- Stops a long hexagonal drive shaft from sliding endways under a bench top. One sits outside each leg.
- The shaft is steel, 9.525 mm across flats.
- Datum: the outer face of the leg's plate, which has a 13 mm hole round the shaft. The collar turns beside this face with 0.3 mm of play and must not enter the hole.
- The next part along the shaft is a bracket, 21 mm from the datum. Screw heads on the plate begin 25 mm from the axis.
- Endways load: up to 200 N, when somebody pushes or pulls on the crank.
- It goes on over the shaft's end, is set against the plate by hand and is then locked with a bought M5 x 6 set screw. Nothing may stick out to catch a finger.
- The maker needs 10,000 a year.

This is a short ring with a shaped bore, which powder pressing makes in one stroke. It is sintered steel, blackened, and only the thread is cut afterwards.

The bore is a hexagon of 9.8 mm, 0.28 mm over the shaft. It slides on freely and keeps the set screw facing a flat, so the screw always lands square.

The outside is 22 mm. That covers the plate's 13 mm hole by 4.5 mm all round and leaves 6.1 mm of metal over the flat, so the 6 mm screw ends just under the surface. A width of 10 mm puts 2.5 mm of metal on each side of the M5 thread and fits the 21 mm beside the plate with room to slide the collar into place.

CAD program (CadQuery, mm):

```python
"""Collar."""

import math

import cadquery as cq

M5 = 5
SET_TURN = 210
COLLAR_D, COLLAR_W, COLLAR_BORE = 22, 10, 9.8


def set_hole(z):
    """The hole of a set screw, in a hub on the shaft."""
    return (
        cq.Workplane("YZ", origin=(0, 0, z))
        .circle(M5 / 2)
        .extrude(COLLAR_D)
        .rotate((0, 0, 0), (0, 0, 1), SET_TURN)
    )


result = (
    cq.Workplane("XY")
    .circle(COLLAR_D / 2)
    .polygon(6, COLLAR_BORE / math.cos(math.pi / 6))
    .extrude(COLLAR_W)
    .cut(set_hole(COLLAR_W / 2))
)
```
